Design the upright wall of an onboard garnet hopper. It must hold at least 23 litres of dry garnet (2 kg a litre) and travels with a waterjet head, in spray.

At the rear it is welded to a flat stainless plate, 396 wide, which closes it; the right-hand 24 mm must stay free for screws. Between the funnel below and the loose lid above there are 304 mm. Funnel and lid will follow the outline you choose. To the right, a bracket stands 211 mm from the hopper's middle. Garnet must not hang in the corners. Weight counts, because the vertical axis lifts it.

With 304 mm of height, 23 litres need 0.076 m² of plan. I take the 372 mm that are free on the back plate and a depth of 252. That leaves 25 mm to the bracket.

The front corners are cut off by 80 mm. Each square corner becomes two of 135 degrees, where garnet clings less. Inside, about 0.086 m² remain, or 26 litres.

A single strip of 304 sheet makes the whole wall: laser-cut, then four bends of 45 degrees. The open rear needs only two upright welds to the back plate.

Thickness is 2 mm for low weight. Even if garnet pressed sideways like a liquid, with 6 kPa at the bottom, the 212 mm front panel would see 50 MPa.

CAD program (CadQuery, mm):

```python
"""Hopper shell."""

import math
import cadquery as cq

BEND_RADIUS = {2: 2, 3: 4, 4: 5, 5: 7, 6: 9, 8: 12}  # inside, by thickness
SKIN, THICK_SKIN = 2, 3  # covers and boxes; guards and frames

GUIDE_20_TOP = 30
Z_PLATE_Y = 655
RISER_T = 25
SLIDE_BACK = Z_PLATE_Y - GUIDE_20_TOP - RISER_T
SLIDE_T = 15
SLIDE_Y = SLIDE_BACK - SLIDE_T
HOPPER_W = 372
HOPPER_FRONT = 330
HOPPER_CORNER = 80
HOPPER_Z = (2098, 2402)
HOPPER_BACK = SLIDE_Y - THICK_SKIN


def hopper_plan(inset=0):
    half, deep = HOPPER_W / 2 - inset, HOPPER_BACK - HOPPER_FRONT - inset
    corner = HOPPER_CORNER - inset * (2 - math.sqrt(2))
    left = [(-half, 0), (-half, corner - deep), (corner - half, -deep)]
    return left + [(-x, y) for x, y in left[::-1]]


def hopper_block(inset, radius):
    """The plan as a solid block, its four front bends rounded."""
    return (
        cq.Workplane("XY")
        .polyline(hopper_plan(inset))
        .close()
        .extrude(HOPPER_Z[1] - HOPPER_Z[0])
        .edges("|Z and (not >Y)")
        .fillet(radius)
    )


inside = BEND_RADIUS[SKIN]
shell = hopper_block(0, inside + SKIN).cut(hopper_block(SKIN, inside))

result = shell
```
